An arm travels 692 mm along an aluminium beam, pulled by a pinion that needs teeth to run on. The pinion has 18 teeth of module 1 at 20 degrees. Its axis is upright, 22 mm behind the beam's back face, and its teeth reach from 1 mm below to 8.5 mm above the top of a ledge on that face. The ledge is 10 wide and 5 thick, and the toothed piece sits on it, against the back face. The arm's carriage passes over it: from 11 mm behind the back face its underside is 10 mm above the ledge's top, and nearer the beam a sensor's is 14 above. Stop blocks stand on the ledge 802 mm apart, and the pinion's axis comes within 54 mm of the left one and 56 of the right. The drive gives 78 N running and 120 at its peak. Of 0.1 mm backlash, half is to be cut here. Dry lab air, 150 a year.

The pinion's pitch radius is 9, so the pitch line lies 22 - 9 = 13 mm from the beam and the tooth tips at 14. Bright C45 flat bar of 14 x 8 gives that directly. It is sawn to 800, which leaves 1 mm at each stop block, then drilled, cut with teeth and zinc plated.

With the peak force at its tip, a tooth 2.25 high and 2.43 thick at the root sees 120 × 2.25 / (8 × 2.43² / 6) = 34 MPa, so the steel needs no hardening. The gaps are cut 0.05 wider than half the pitch for the backlash.

Nine M3 screws, 95 apart, hold it down on the ledge. They stand 7 mm from the beam, so their heads end at 9.75, while the pinion's tips reach in to 12. The pinion passes them with 2.25 to spare. They rise to 8 + 3 = 11 above the ledge, so the carriage passes beside them with 11 - 9.75 = 1.25 to spare, and the sensor over them with 3.

The model, in build123d:

```python
"""Rack. Its zero lies on the pitch line, 13 from the beam's back face, level with the ledge's top and 81 from the left end; the teeth face +y."""

import math
from dataclasses import dataclass
from build123d import *

X, Y, Z = Vector(1, 0, 0), Vector(0, 1, 0), Vector(0, 0, 1)
LOW = (Align.CENTER, Align.CENTER, Align.MIN)


class Origin:
    """A piece's own zero in the machine. Its sketch planes are dimensioned in the machine's stations, so that mating pieces share their sizes."""

    def __init__(self, x, y, z):
        self.at = Vector(x, y, z)
        self.place = Pos(self.at)

    def top(self, z):
        return Plane(Vector(0, 0, z) - self.at, X, Z)

    def side(self, x):
        return Plane(Vector(x, 0, 0) - self.at, Y, X)

    def front(self, y):
        return Plane(Vector(0, y, 0) - self.at, X, -Y)


@dataclass(eq=False)
class Screws:
    """A pattern of screws: where their heads bear, and the way that their shanks point."""
    norm: str
    d: float
    length: float
    way: Vector
    points: list

    @property
    def size(self):
        return f"{self.norm} M{self.d:g}x{self.length:g}"


CAP = "ISO4762"
SUNK = "ISO10642"
CLEARANCE = {2.5: 2.9, 3: 3.4, 4: 4.5, 5: 5.5, 6: 6.6, 8: 9.0}
COUNTERBORE = {2.5: 5.0, 3: 6.5, 4: 8.0, 5: 9.5, 6: 11.0}
COUNTERSINK = {3: 6.8, 4: 9.1, 5: 11.3}
PROFILE = 40
HALF = PROFILE / 2
PAD = (34, 70, 6)
FRAME_Z = PAD[2] + HALF
DECK_T = 6
DECK_Z = FRAME_Z + HALF + DECK_T
BEAM_Y = 344
FOOT_H = 32
POST_Z = (DECK_Z + FOOT_H, 350)
BEAM_Z = POST_Z[1] + HALF
BEAM_BACK = BEAM_Y + HALF
LEDGE_Z = BEAM_Z - 4
MODULE = 1
BACKLASH = 0.05
RACK_X, RACK_FACE, RACK_H = (-294, 506), 8, 14
PITCH_Y = BEAM_BACK + RACK_H - MODULE
CARRIAGE_X = -213
RACK = Origin(CARRIAGE_X, PITCH_Y, LEDGE_Z)
RACK_SCREWS = Screws(CAP, 3, 12, -Z, [(sum(RACK_X) / 2 + k * 95, BEAM_BACK + 7, LEDGE_Z + RACK_FACE) for k in range(-4, 5)])


def corners(points, closed=True):
    """The edges through (u, v) or (u, v, radius) corners."""
    spots, runs = [Vector(*p[:2]) for p in points], []
    for k, p in enumerate(points):
        if len(p) < 3:
            runs.append([spots[k]])
            continue
        a, b = (spots[k - 1] - spots[k]).normalized(), (spots[(k + 1) % len(spots)] - spots[k]).normalized()
        half = math.radians(a.get_angle(b)) / 2
        runs.append([spots[k] + a * (p[2] / math.tan(half)), spots[k] + (a + b).normalized() * (p[2] / math.sin(half) - p[2]), spots[k] + b * (p[2] / math.tan(half))])
    edges = []
    for run, after in zip(runs, runs[1:] + (runs[:1] if closed else [None])):
        if len(run) == 3:
            edges.append(Edge.make_three_point_arc(*run))
        if after and (after[0] - run[-1]).length > 1e-6:
            edges.append(Edge.make_line(run[-1], after[0]))
    return edges


def outline(points, mode=Mode.ADD):
    """A polygon whose corners may be rounded."""
    area = sum(a[0] * b[1] - a[1] * b[0] for a, b in zip(points, points[1:] + points[:1]))
    add(Face(Wire(corners(points if area > 0 else points[::-1]))), mode=mode)


def facing(origin, points, way):
    return [Plane(Vector(p) - origin.at, z_dir=way).location for p in points]


def bore(origin, points, way, d, depth, point=False):
    with Locations(facing(origin, points, way)):
        Cylinder(d / 2, depth, align=LOW, mode=Mode.SUBTRACT)
        if point:
            with Locations((0, 0, depth)):
                Cone(d / 2, 0, d / 2 / math.tan(math.radians(59)), align=LOW, mode=Mode.SUBTRACT)


def countersink(origin, points, way, across):
    with Locations(facing(origin, points, way)):
        Cone(across / 2, 0, across / 2, align=LOW, mode=Mode.SUBTRACT)


def clear(origin, screws, grip, sunk=0):
    """Clearance holes, countersunk for such heads, or counterbored by so much."""
    bore(origin, screws.points, screws.way, CLEARANCE[screws.d], grip)
    if sunk:
        bore(origin, screws.points, -screws.way, COUNTERBORE[screws.d], sunk)
    if screws.norm == SUNK:
        countersink(origin, screws.points, screws.way, COUNTERSINK[screws.d])


RACK_GAPS = range(math.ceil((RACK_X[0] + 2 - CARRIAGE_X) / (math.pi * MODULE)), math.floor((RACK_X[1] - 2 - CARRIAGE_X) / (math.pi * MODULE)) + 1)

pitch, slope = math.pi * MODULE, math.tan(math.radians(20))
gap = pitch / 4 + BACKLASH / 2
tip, root = gap + MODULE * slope, gap - 1.25 * MODULE * slope
teeth = [(k * pitch + u, v) for k in RACK_GAPS for u, v in ((-tip, MODULE), (-root, -1.25 * MODULE), (root, -1.25 * MODULE), (tip, MODULE))]
left, right = (x - CARRIAGE_X for x in RACK_X)
with BuildPart() as part:
    with BuildSketch():
        outline([(left, MODULE), *teeth, (right, MODULE), (right, MODULE - RACK_H), (left, MODULE - RACK_H)])
    extrude(amount=RACK_FACE)
    clear(RACK, RACK_SCREWS, RACK_FACE)

result = part.part
```
